A battery changer runs sideways on two profile rails. The rails lie on a welded steel frame that is true only to about a millimetre, yet they must end up straight and in one plane. Design what goes between beam and rail.

- Rail: size 15, 1,120 mm long, with M4 holes every 60 mm from x = -540 to 540 about its middle.
- End stops: 18 mm long and 25 mm wide, against both rail ends; each has two M5 screws 14 mm apart across the rail, at x = ±569.
- Beams: steel tube with 4 mm walls, at least 40 mm wide.
- Rail underside no more than 10 mm above the beam.
- Load on one rail: 450 N down or 100 N up.
- Needed: 120 a year.

The frame can't be welded straight enough for a rail, so metal is added where it can be cut away again. A strip of steel flat bar is welded to the beam, and its top is milled once the frame is finished. Milling the tube itself would thin its 4 mm wall. The bar is welded on 8 mm thick: 6 mm is what the milling leaves, and the frame's millimetre of error comes out of the other 2 mm.

The end stops set the outline: 25 mm wide, and 1,120 + 2 x 18 = 1,156 mm long, so rail and stops share one milled face.

At 6 mm thick, strip and tube wall together give 10 mm of thread. Every second rail hole is used, ten M4 at 120 mm, which is ample for 100 N of lift. The four M5 holes for the stops are drilled in the same set-up, so rail and stops line up. S235 welds to the beam without trouble.

CAD program (build123d, mm):

```python
"""Track seat, as milled and drilled on its beam. The milled face lies on z = 0."""

from build123d import *

SEAT_W = 25
SEAT_T = 6
GUIDE_15 = (15, 15, 24, 34, 62, 26, 26, 4, 4, 60)
BIG_BUFFER = (18, 25, 22, 5, 14)
TRAVERSE_TRAVEL = 900
TRAVERSE_SPARE = 10
SLEDGE_FEET_X = (-130, 8)
TRACK_RAIL_L = TRAVERSE_TRAVEL + 2 * TRAVERSE_SPARE + SLEDGE_FEET_X[1] - SLEDGE_FEET_X[0] + GUIDE_15[4]
X = Vector(1, 0, 0)
Z = Vector(0, 0, 1)
BOTH = (1, -1)
ON = (Align.CENTER, Align.CENTER, Align.MIN)
UNDER = (Align.CENTER, Align.CENTER, Align.MAX)


def pins(points, d, length, way=Z, mode=Mode.ADD):
    """Round bosses that stand on the points."""
    with Locations(*[Plane(Vector(p), z_dir=way) for p in points]):
        Cylinder(d / 2, length, align=ON, mode=mode)


def holes(points, d, depth, face=Z):
    """Holes from points on a face that looks toward `face`."""
    pins(points, d, depth, -face, Mode.SUBTRACT)


def square(along, across=None, z=0, at=(0, 0)):
    """The four points of a rectangular hole pattern."""
    return [(at[0] + i * along / 2, at[1] + j * (across or along) / 2, z) for i in BOTH for j in BOTH]


def rail_holes(size, length, every=1):
    """Where a guide rail's holes lie, from its middle; every=2 gives those that are screwed, 120 apart, which is enough for these loads."""
    step = size[9] * (2 if size[9] == 60 else 3)
    count = int((length - 30) // step)
    span, step = count * step, step if every > 1 else size[9]
    return [k * step - span / 2 for k in range(round(span / step) + 1)]


def buffer_holes(length, buffer):
    """The screws of the end stops, along and across a rail."""
    return square(length + buffer[0], buffer[4])


def rail_seat(size, length, buffer, middle, along, face, depth):
    """Tapped holes for a guide rail, and for the stop at each of its ends."""
    holes([Vector(middle) + along * u for u in rail_holes(size, length, 2)], size[8], depth, face)
    holes([Vector(middle) + along * u + face.cross(along) * v for u, v, _ in buffer_holes(length, buffer)], buffer[3], depth, face)


size = GUIDE_15
length = TRACK_RAIL_L

with BuildPart() as strip:
    Box(length + 2 * BIG_BUFFER[0], SEAT_W, SEAT_T, align=UNDER)
    rail_seat(size, length, BIG_BUFFER, (0, 0, 0), X, Z, SEAT_T)

result = strip.part
```
